A transformer's oil swells as it warms, and rises from the tank into a vessel above the lid. Two equal pipes lead it there and are the vessel's only support.

- Each pipe joins a 36 mm hole in the 8 mm lid to a 36 mm hole in the vessel's 3 mm floor. The vessel's underside is 260 mm above the lid's top.
- The pipes stand 300 mm apart. The vessel's middle lies 100 mm to one side of the line through them.
- Full, the vessel weighs about 52 kg: 33 kg of oil, 18 kg of steel and its fittings.
- Both joints stay oil-tight through road transport and craning.
- Warm, damp and dusty air outside, mineral oil inside.
- Yearly need: 600 pipes.

The pipe is a duct and a post at once, so I size it as a post. The vessel hangs 100 mm off the pipes' line: 510 N x 100 mm = 51 N·m, or 25.5 N·m a pipe. A tube of 42 mm outside and 36 mm inside has a section modulus of 3350 mm³, so it sees about 8 MPa. That leaves the pipe a wide margin for jolts on the road and the crane.

The vessel's 3 mm floor alone has no such margin. As a plate of 137 mm radius, turned by a 42 mm post, it would see about 6 x 25 500 N·mm / (137 mm x 3² mm²) = 120 MPa beside the weld at rest. A jolt of 2 g would make that 240 MPa, past the 235 MPa at which S235 yields, and the upper joint could crack and leak. So I ask the vessel's designer for an 8 mm plate under the floor at each pipe, 270 mm across the vessel, which is nearly from wall to wall, and 120 mm wide, with a 36 mm hole and welded all round. That brings the stress below 30 MPa at rest and below 60 MPa in the jolt. The two plates add 4 kg, so each pipe bears 27.5 N·m, which is still about 8 MPa. The pipe ends at this plate and is 260 - 8 = 252 mm long. Without the plate it would end 8 mm short of the floor, so no pipe is sawn before the vessel's drawing shows the plate.

The bore equals the holes, so no step narrows the oil's way. The 3 mm wall stands on the plate around each hole, where a weld run round the outside both seals and holds.

S235 tube welds readily to lid and vessel. It only needs sawing square, to 252 mm, and is painted together with the lid.

The part in FreeCAD (millimetres):

```python
"""Conservator pipe."""

import FreeCAD as App
import Part
from FreeCAD import Vector

CONSERVATOR_AT = (620, 0, 260)
OIL_PIPE = (42, 36)
FLOOR_PLATE_T = 8  # stiffens the vessel's floor; the pipe ends under it


def ring(outer, inner, h):
    return Part.makeCylinder(outer / 2, h).cut(Part.makeCylinder(inner / 2, h))


result = ring(*OIL_PIPE, CONSERVATOR_AT[2] - FLOOR_PLATE_T)
Part.show(result)
```
